Oil that condenses on the cold cap at the top of a diffusion pump drips from a rim of about 165 mm radius, and would flash into vapour near the inlet if it landed on the hot nozzle hood below, so a shield has to catch it and shed it clear. Both hood and shield are fixed to a 152.4 mm chimney; above the hood's lower lip, which has a radius of 284 mm, the hood's shoulder runs from 232 to 255 mm in radius at 69 mm, a 45 degree cone rises from its inner edge to a flat top at 207 mm, and the cap's rim hangs at 337 mm. Gas is pumped down past the outside, the chimney and shield are lifted out for washing, and 100 shields a year are wanted.

Drips must leave the shield outside the hood's lip, but every extra millimetre of rim stands in the gas's way. The rim therefore has an inside radius of 292 mm, about 8 mm beyond the lip and no more.

I spin the shield from 1.5 mm stainless 304. It is a plain cone at 45 degrees, so oil runs off, and it follows the hood's own slope. It stays 23 mm off the hood's cone and 9 mm off its shoulder. As it touches the hood nowhere, heat reaches it by metal only through the chimney.

A flat ring about 16 mm wide at the top takes the weld to the chimney. Its hole is 152.8 mm, which slides over the tube with about 0.2 mm a side. The top lies some 95 mm below the cap's rim, clear of the cap.

CAD program (OpenSCAD, mm):

```openscad
// Upper drip shield, drawn upside down: z = 0 is the underside of its flat top,
// which in place lies 241 mm above the hood's lower lip, and the rim points up.

$fn = 360;

FIT_UP = 0.18;
JET_T = 1.5;
SPIN_R = 4;
JETS = [[76.2, 1790], [250, 1440], [315, 1080], [370, 700]];
THROAT = 4;
SHOULDER = 18;
SKIRT = 50;
FLARE = 30;
EAVES = 9;

ARC_STEPS = 16;

// Radius at the foot of the flared skirt that turns the vapour down round a tube of radius r.
function nozzle_rim(r) = r + THROAT + SKIRT * tan(FLARE);

// Sheet with a flat from the hole to the shoulder, a bend of SPIN_R and a slope up to the rim.
module spun(shoulder, rim, height, hole, thickness = JET_T) {
    slope = atan2(height, rim - shoulder);
    bend_x = shoulder - SPIN_R * tan(slope / 2);

    function bend(r) = [
        for (i = [0 : ARC_STEPS])
            let (a = slope * i / ARC_STEPS)
            [bend_x + r * sin(a), SPIN_R - r * cos(a)]
    ];
    outer = bend(SPIN_R + thickness);

    rotate_extrude()
        polygon(concat(
            [[hole / 2, 0]],
            bend(SPIN_R),
            [[rim, height],
             [rim + thickness * sin(slope), height - thickness * cos(slope)]],
            [for (i = [ARC_STEPS : -1 : 0]) outer[i]],
            [[hole / 2, -thickness]]
        ));
}

// The cone that sheds drips beyond the lip of the nozzle below tube n.
module shield(n) {
    r = JETS[n][0];
    rim = nozzle_rim(JETS[n + 1][0]) + EAVES;
    spun(r + SHOULDER, rim, rim - r - SHOULDER, 2 * (r + FIT_UP));
}

shield(0);
```
